Round the glass cylinder of a laboratory hand pump goes a guard that also carries the pull at the end of each filling stroke, so that the glass does not. Taking the top face of the pump's housing as height 0, it screws into an M46 x 1 thread in a PTFE block from -9.7 to -2 mm, clamps the housing's 2 mm lip there, and must close an O-ring gland at about -9.7 mm; the glass is 41 mm across and ends at 128 mm, and an M46 x 1 stop ring seats on the guard at 128.3 mm, with four 4 mm notches through its lip by which it must be locked. A dose stop slides past outside, leaving 47 mm diameter from 9 mm upwards, or 46 mm while it is loosened to set the dose; the pull is 30 N, which this stop puts on one side of the stop ring, about 25 mm off the axis, the steam 121 °C, and the quantity 8,000 a year.

One tube can guard the glass, clamp the housing and carry the stop load down to the block. Polypropylene suits it, since it touches no liquid and stands the steam.

It is injection moulded in a mould that parts along the axis, so both outside threads form without unscrewing. Two cores meet at mid-length, where the bore is 41.4 mm and steadies the glass. From there it opens by 0.5° to 42.6 mm at each end. A single core drafted over all 138 mm would need twice that widening.

The body is 45 mm across and the threads 46 mm, inside the 47 mm allowed. The loosened dose stop still clears the body by 0.5 mm a side. The upper thread would leave it no room, so the dose must be set with the pump pressed down: even at the smallest dose, 10 ml, the stop then reaches up to only about 111 mm, and the thread starts at 115 mm. The 51 mm flange presses on the housing, and the foot below it shuts the gland. At the upper thread's root about 149 mm² is left, so 30 N makes 0.2 N/mm². As it pulls 25 mm off the axis, its 750 N·mm on a section modulus of about 1,590 mm³ adds 0.5 N/mm² of bending. The 0.7 N/mm² in all is little for polypropylene.

Four ramped teeth on the top end, 0.4 mm high and 3.6 mm wide, click into the stop ring's notches and keep it from unscrewing.

The part in CadQuery (millimetres):

```python
"""Jacket. Its origin lies in the flange's face, on the housing. Its foot shuts the O-ring's gland, and its waist steadies the glass."""

from math import radians, tan
import cadquery as cq

PLAY = 0.4  # on the diameter, between mouldings
HOUSING_TOP = 280
CYLINDER_TOP = 408
CYLINDER_D = 41
JACKET_D, FLANGE_D, FLANGE_H = 45, 51, 2
JACKET_THREAD_D, JACKET_THREAD_Z, JACKET_Z, JACKET_TOP = 46, 395, 270.3, CYLINDER_TOP + 0.3
JACKET_WAIST_Z = (JACKET_Z + JACKET_TOP) / 2
NOTCHES = 4
NOTCH_W = 4
RATCHET_H = 0.4


def section(*points):
    """A half section to revolve about z, from corners (radius, height)."""
    return cq.Workplane("XZ").polyline(points).close()


foot, waist, start, top = (z - HOUSING_TOP for z in (JACKET_Z, JACKET_WAIST_Z, JACKET_THREAD_Z, JACKET_TOP))
r, crest, bore = JACKET_D / 2, JACKET_THREAD_D / 2, (CYLINDER_D + PLAY) / 2
mouth = bore + (top - waist) * tan(radians(0.5))
half = (NOTCH_W - PLAY) / 2
tooth = (
    cq.Workplane("YZ")
    .workplane(offset=mouth + 0.2)
    .polyline([(-half, top), (half, top), (-half, top + RATCHET_H)])
    .close()
    .extrude(crest - mouth - 0.5)
)
jacket = section(
    (mouth, foot), (crest, foot), (crest, 0), (FLANGE_D / 2, 0), (FLANGE_D / 2, FLANGE_H), (r, FLANGE_H + 1.5),
    (r, start - 1), (crest, start), (crest, top), (mouth, top), (bore, waist),
).revolve(360, (0, 0, 0), (0, 1, 0))
# Ratchet teeth click into the stop ring's notches
for i in range(NOTCHES):
    jacket = jacket.union(tooth.rotate((0, 0, 0), (0, 0, 1), i * 360 / NOTCHES))

result = jacket
```
